An outdoor wall charger's mains compartment needs a removable front that keeps out a hose jet (IP65, -25 to 40 °C), 20,000 a year. With x from the centre line, y up from the cover's lowest point and z outward from the rear shell's rim, the shell takes M4 screws at about (±70, 22), (±110, 150), (±99, 300) and (±71, 443) mm; a soft seal runs 8 mm inside that line, its top at z = -1, and wants 0.8 mm of squeeze. Round (0, 130), a diffuser and mask are bonded at z = 53 over 15 lamps at 71 mm radius, on a card-reader board at z = 42, which six 3.5 mm tapping screws hold to the lid, four at 71 mm radius, 21.5, 165.5, 237.5 and 309.5° anticlockwise from +x, and two at (±22, 287); a connector holster with a 65 mm cup is screwed from inside at (±29, 130±29) to a face at z = 38, where a lean brings 42.5 N·m, and the cover's screw enters from below at z = 8. Where the cup passes that face, a channel 13 mm wide reaches 37 mm out from its axis on each side, and a drain 14 mm wide reaches 35 mm down. A soft gasket 2 mm thick, from 45.5 to 51 mm radius, is pressed to 1.6 mm between holster and face.

The lid must seal, carry the holster and let a card be read through it. Metal would screen the reader's loop, so it is injection moulded in PC V0, with 3 mm walls and 1 to 3° of draft on the main sides.

A tongue 1.2 mm wide reaches 1.8 mm below the flange. The first 1 mm bridges the gap to the seal and the rest gives the 0.8 mm squeeze. The eight 4.5 mm screw holes lie outside the seal, so none opens into the dry room.

The lean pulls 42.5 / 0.058 / 2 = 370 N on each upper holster screw. The well's floor is therefore 4.3 mm thick, and its 70 mm opening, with three notches, clears the cup by about 2 mm. The floor stays flat out to 51 mm radius for the holster's gasket, which rings the opening and the four screw holes and so keeps water out of both. Fifteen slots, 18 × 8 mm, pass the light, and two grooves 1 mm deep hold the diffuser's glue. A lug at the foot takes the insert for the cover's screw, which stays hidden from the front.

The part in FreeCAD (millimetres):

```python
"""Lid. The rear shell's rim, z = 0 in the brief, is at z = 80 here; x and y are the same."""

import math

import FreeCAD as App
import Part
from FreeCAD import Vector

WALL = 3
DRAFT = 1
FINE_DRAFT = 0.6
WALL_R = WALL / 2
PILOT, CLEAR, BOSS = 2.9, 4, 7.5  # for 3.5 tapping screws
HEIGHT = 460
FOOT, HIP, SHOULDER = (91.5, 21), (123, 160), (95, 447)  # corners of the outline
THIGH, FLANK = (109.5, 84), (105, 340)  # points on its side arcs
CORNER_R = 10
HIP_R = 350
COVER_SCREW_Z = 88
RING_Y = 130
BARS = 15
BAR_START = 9.5
BAR_SLANT = -25
BAR_R = 71
DIFFUSER_RS, GLUE_Z, GLUE_PLAY, KEY_W = (57.5, 83.3), 132, 0.2, 1.6  # the diffuser's rims stand in two grooves full of glue
HOLSTER_SCREWS = [(x, y) for x in (-29, 29) for y in (-29, 29)]
GASKET_RS = (45.5, 51)
ROOM_INSET = 22.5
ROOM_R = 12
RIM_Z = 80
GROOVE_W = 4
TONGUE_W = 1.2
TONGUE_H = 1.8
LID_SCREW_YS = (22, 150, 300, 443)
LID_SCREW_OUT = 13
TRAY_Z, DRUM_Z, DRUM_R, WELL_Z, WELL_R, WELL_HOLE_R, WELL_T = 105, 133, 85.5, 118, 52, 35, 4.3
READER_W, READER_TOP, LID_INSET, LUG_Y, LUG_T = 70, 170, 4.5, 3.7, 5
FRONT_BOARD_Z = 122
FRONT_HOLES = [(BAR_R * math.cos(math.radians(a)), BAR_R * math.sin(math.radians(a))) for a in (21.5, 165.5, 237.5, 309.5)] + [(-22, 157), (22, 157)]
Z_AXIS = Vector(0, 0, 1)
RING = Vector(0, RING_Y, 0)


def prism(section, z0, z1, taper=0):
    """Extrudes a section from z0 to z1, narrowing by the draft; section(d) gives its wire, drawn in by d."""
    start = section(0).translated(Vector(0, 0, z0))
    if not taper:
        return Part.Face(start).extrude(Vector(0, 0, z1 - z0))
    end = section(abs(z1 - z0) * math.tan(math.radians(taper))).translated(Vector(0, 0, z1))
    return Part.makeLoft([start, end], True, True)


def level(piece, z):
    """The largest flat face at a height."""
    flat = [f for f in piece.Faces if f.BoundBox.ZLength < 0.01 and abs(f.CenterOfMass.z - z) < 0.01]
    return max(flat, key=lambda f: f.Area)


def roots(face):
    """The edges of what stands on a face."""
    outer = face.OuterWire
    return [edge for wire in face.Wires if not wire.isSame(outer) for edge in wire.Edges]


def posts(places, d, root, tip, draft=DRAFT):
    """Drafted round bosses, d across at the tip."""
    h = abs(tip - root)
    return [Part.makeCone(d / 2 + h * math.tan(math.radians(draft)), d / 2, h, Vector(x, y, root), Vector(0, 0, tip - root)) for x, y in places]


def holes(places, d, z0, z1):
    return [Part.makeCylinder(d / 2, z1 - z0, Vector(x, y, z0)) for x, y in places]


def annulus(inner, outer, z0, z1):
    base = Vector(0, RING_Y, z0)
    return Part.makeCylinder(outer, z1 - z0, base).cut(Part.makeCylinder(inner, z1 - z0, base))


def stroke(a, b, r):
    """A line if r is 0, else an arc of radius r that turns left, or right if r is negative."""
    if not r:
        return Part.makeLine(a, b)
    chord = b - a
    half = chord.Length / 2
    rise = half ** 2 / (r + math.copysign(math.sqrt(max(r * r - half * half, 0)), r))
    side = Vector(chord.y, -chord.x, 0).normalize()
    return Part.Arc(a, (a + b) * 0.5 + side * rise, b).toShape()


def strokes(points, bends):
    """Joins each point to the next one, and the last to the first if there are bends enough."""
    return [stroke(a, b, r) for a, b, r in zip(points, points[1:] + points[:1], bends) if (b - a).Length > 1e-9]


def oblong(w, h, r=0, at=(0, 0)):
    x, y = w / 2, h / 2
    corners = [(r - x, -y), (x - r, -y), (x, r - y), (x, y - r), (x - r, y), (r - x, y), (-x, y - r), (-x, r - y)]
    return Part.Wire(strokes([Vector(at[0] + u, at[1] + v, 0) for u, v in corners], [0, r] * 4))


def meet(c1, r1, c2, r2, near):
    """The point where two circles cross, on the side of a given point."""
    along = c2 - c1
    d = along.Length
    along.normalize()
    a = (r1 * r1 - r2 * r2 + d * d) / (2 * d)
    h = math.sqrt(r1 * r1 - a * a)
    across = Vector(-along.y, along.x, 0)
    return min((c1 + along * a + across * s for s in (h, -h)), key=lambda p: (p - near).Length)


def outline(inset=0, corner=None):
    """The cover seen from the front."""
    left = lambda p: (-p[0], p[1])
    corner = corner or CORNER_R - inset
    corners = [Vector(x, y, 0) for x, y in (FOOT, HIP, SHOULDER, left(SHOULDER), left(HIP), left(FOOT))]
    middles = [Vector(x, y, 0) for x, y in ((0, 0), THIGH, FLANK, (0, HEIGHT), left(FLANK), left(THIGH))]
    sides = []  # centres and radii, negative where the side is hollow
    for i in range(6):
        a, b, c = corners[i - 1], middles[i], corners[i]
        circle = Part.Circle(a, b, c)
        sides.append((circle.Center, math.copysign(circle.Radius, (b - a).cross(c - b).z) - inset))
    points, bends = [], []
    for i, r in enumerate([corner, HIP_R - inset, corner] * 2):
        (c1, r1), (c2, r2) = sides[i], sides[(i + 1) % 6]
        centre = meet(c1, r1 - r, c2, r2 - r, corners[i])
        points += [centre + (centre - c1) * (r / (r1 - r)), centre + (centre - c2) * (r / (r2 - r))]
        bends += [r, r2]
    return Part.Wire(strokes(points, bends))


def room(grow=0):
    """The sealed room at the shell's rim."""
    return outline(ROOM_INSET - grow, ROOM_R + grow)


def seal_track(width, z0, z1):
    outer = prism(lambda d: room(WALL + (GROOVE_W + width) / 2), z0, z1)
    return outer.cut(prism(lambda d: room(WALL + (GROOVE_W - width) / 2), z0, z1))


def diffuser_key(grow, z0, z1):
    """A rib inside the diffuser's outer rim, which turns the bars to their lamps."""
    key = prism(lambda d: oblong(4 + 2 * grow, KEY_W + 2 * grow, at=(DIFFUSER_RS[1] - 3, 0)), z0, z1)
    return key.rotated(Vector(0, 0, 0), Z_AXIS, BAR_START + 180 / BARS).translated(RING)


def keyhole(inset):
    """The lid's drum, with the card reader's bay above it."""
    drum_r = DRUM_R - inset
    x, top = READER_W / 2 - inset, READER_TOP - inset
    r, neck_r = 12 - inset, 8 + inset
    y = math.sqrt((drum_r + neck_r) ** 2 - (x + neck_r) ** 2)
    k = drum_r / (drum_r + neck_r)
    right = [((x + neck_r) * k, y * k), (x, y), (x, top - r), (x - r, top)]
    points = [Vector(u, v, 0) for u, v in right] + [Vector(-u, v, 0) for u, v in reversed(right)]
    drum = Part.Arc(points[-1], Vector(0, -drum_r, 0), points[0]).toShape()
    return Part.Wire(strokes(points, [-neck_r, 0, r, 0, r, 0, -neck_r]) + [drum])


def on_flange(heights, out):
    plate = prism(lambda d: room(out), -1, 1)
    return [(v.X, y) for y in heights for v in Part.makeLine(Vector(-200, y, 0), Vector(200, y, 0)).common(plate).Vertexes]


LID_SCREWS = on_flange(LID_SCREW_YS, LID_SCREW_OUT)


def lid_body(inset):
    body = prism(lambda d: room(WALL - inset - d), RIM_Z, TRAY_Z - inset, 3)
    body = body.makeFillet(4.5 - inset, level(body, TRAY_Z - inset).Edges)
    drum = prism(lambda d: keyhole(inset - 0.5 + d), TRAY_Z - inset, DRUM_Z - inset, DRAFT)
    body = body.fuse(drum.translated(RING)).removeSplitter()
    body = body.cut(posts([(0, RING_Y)], 2 * (WELL_R + inset), DRUM_Z, WELL_Z - inset))
    return body.makeFillet(WALL_R + inset, roots(level(body, TRAY_Z - inset)))


on_ring = lambda places: [(x, RING_Y + y) for x, y in places]
lid = lid_body(0)
lid = lid.fuse(prism(lambda d: outline(LID_INSET + d), RIM_Z, RIM_Z + WALL, DRAFT)).removeSplitter()
lid = lid.cut(lid_body(WALL)).removeSplitter()
lid = lid.makeFillet(WALL_R, level(lid, DRUM_Z - WALL).Edges + roots(level(lid, RIM_Z + WALL)))
lid = lid.makeFillet(WELL_R - GASKET_RS[1], level(lid, WELL_Z).Edges)
lid = lid.fuse(seal_track(TONGUE_W, RIM_Z - TONGUE_H, RIM_Z)).removeSplitter()
lid = lid.cut(holes(LID_SCREWS, 4.5, RIM_Z, RIM_Z + WALL))
lid = lid.fuse(posts([(0, RING_Y)], 2 * (WELL_R + 1), WELL_Z - WALL, WELL_Z - WELL_T, 45)).removeSplitter()  # the floor that carries the holster
lid = lid.cut(posts([(0, RING_Y)], 2 * WELL_HOLE_R, WELL_Z - WELL_T, WELL_Z))
for w, h, y in ((2 * WELL_HOLE_R + 8, 18, RING_Y), (18, 2 * WELL_HOLE_R, RING_Y - 3)):  # for its channels and drain
    lid = lid.cut(prism(lambda d: oblong(w - 2 * d, h - 2 * d, 3 - d, (0, y)), WELL_Z - WELL_T, WELL_Z, DRAFT))
lid = lid.cut(holes(on_ring(HOLSTER_SCREWS), CLEAR, WELL_Z - WELL_T, WELL_Z))
lid = lid.fuse(posts(on_ring(FRONT_HOLES), BOSS, DRUM_Z - WALL, FRONT_BOARD_Z)).removeSplitter()
lid = lid.cut(holes(on_ring(FRONT_HOLES), PILOT, FRONT_BOARD_Z, DRUM_Z - 2))

# a window over each lamp
slot = Part.Wire(strokes([Vector(-5, -4, 0), Vector(5, -4, 0), Vector(5, 4, 0), Vector(-5, 4, 0)], [0, 4, 0, 4]))
window = prism(lambda d: slot, DRUM_Z - WALL, DRUM_Z)
window = window.rotated(Vector(0, 0, 0), Z_AXIS, BAR_SLANT).translated(Vector(BAR_R, 0, 0))
lid = lid.cut([window.rotated(Vector(0, 0, 0), Z_AXIS, BAR_START + i * 360 / BARS).translated(RING) for i in range(BARS)])

for r in (DIFFUSER_RS[0], DIFFUSER_RS[1] - 2):
    lid = lid.cut(annulus(r - GLUE_PLAY, r + 2 + GLUE_PLAY, GLUE_Z, DRUM_Z))
lid = lid.cut(diffuser_key(GLUE_PLAY, GLUE_Z, DRUM_Z))
lug = prism(lambda d: oblong(10 - 2 * d, LUG_T - 2 * d, at=(0, LUG_Y + LUG_T / 2)), RIM_Z, COVER_SCREW_Z + 5, FINE_DRAFT)  # lug for the cover's screw
lid = lid.fuse(lug).removeSplitter()
lid = lid.cut(Part.makeCylinder(2, 6, Vector(0, LUG_Y, COVER_SCREW_Z), Vector(0, 1, 0)))

result = lid.removeSplitter()
Part.show(result)
```
